When a drone bounces on landing, its two 4 kg battery packs try to jump, and this piece under a sheet bridge holds them down. The bridge is 1.5 mm aluminium and spans 224 mm between the middles of its uprights. Taking its underside as datum, the tops of the packs lie 22 mm below, give or take 2 mm; the packs are 92 mm wide, centred 49 mm either side of the middle, and slide in at right angles to the span. Contact is through foam pads 24 mm long in the sliding direction, 20 mm wide and 14 mm high, squeezed 2.5 mm by a nominal pack. The upward load at 3 g is 235 N in all. It lives outdoors; 200 a year.

The sheet alone is too limber for 235 N in mid-span, so the keeper is also the bridge's stiffening rib. It is 210 mm long, 7 mm wide and 19.5 mm deep, which still clears a pack 2 mm too tall.

Two pads over each pack, 52 mm apart, keep it from rocking. Their pockets are 9 mm deep: the pad's floor is then 19.5 − 9 = 10.5 mm below the bridge, and 22 − 10.5 leaves 11.5 mm for a 14 mm pad, the wanted squeeze. Pocket walls 2 mm thick stop the sliding pack from dragging the pad away.

The bending moment in the middle is 118 × 112 − 59 × (75 + 23) = 7,400 N mm. If the rib took all of it, the section beside the middle screw hole would see about 23 MPa, which ASA bears for a moment.

Three thread-forming screws from above join it to the sheet. It prints without tooling.

The part in CadQuery (millimetres):

```python
"""Pack keeper. A beam under the bridge that keeps the packs down in their lanes, with seats for four pads.

z = 0 is the keeper's underside and z points up; the bridge's underside, the brief's datum, is at z = KEEPER_H.
"""

import cadquery as cq

PLATE = 1.52
FLOOR, HUB_GAP = 510, 47
ROOF = FLOOR + HUB_GAP
DECK = ROOF + PLATE
TRAY_LIFT, RUNNER_H = 30, 3
TRAY_Z = DECK + TRAY_LIFT
TRAY_TOP = TRAY_Z + PLATE
PACK_Z = TRAY_TOP + RUNNER_H
PACK_H = 164
PACK_X = 49
PACK_GAP = 2.5
PAD_L, PAD_H, PAD_T, PAD_SQUEEZE = 24, 14, 20, 2.5   # soft foam blocks with ramps
BRIDGE_Z = 779
PILOT = 2.3                                  # for 2.9 mm thread-forming screws

KEEPER_SCREWS = [(-99, 0), (0, 0), (99, 0)]
KEEPER_H = BRIDGE_Z - PACK_Z - PACK_H - PACK_GAP
TOP_PADS = [(s * PACK_X + u, 0) for s in (-1, 1) for u in (-26, 26)]

part = cq.Workplane("XY").rect(210, 7).extrude(KEEPER_H).edges("|Z").fillet(3)
seat = cq.Workplane("XY").rect(PAD_T + 5, PAD_L + 5).extrude(KEEPER_H).edges("|Z").fillet(2)
for x, y in TOP_PADS:
    part = part.union(seat.translate((x, y, 0)))

pockets = (
    cq.Workplane("XY")
    .pushPoints(TOP_PADS)
    .rect(PAD_T + 1, PAD_L + 1)
    .extrude(PAD_H - PAD_SQUEEZE - PACK_GAP)
)

result = (
    part.cut(pockets)
    .faces(">Z")
    .workplane(origin=(0, 0, KEEPER_H))
    .pushPoints(KEEPER_SCREWS)
    .hole(PILOT, 9.5)
)
```
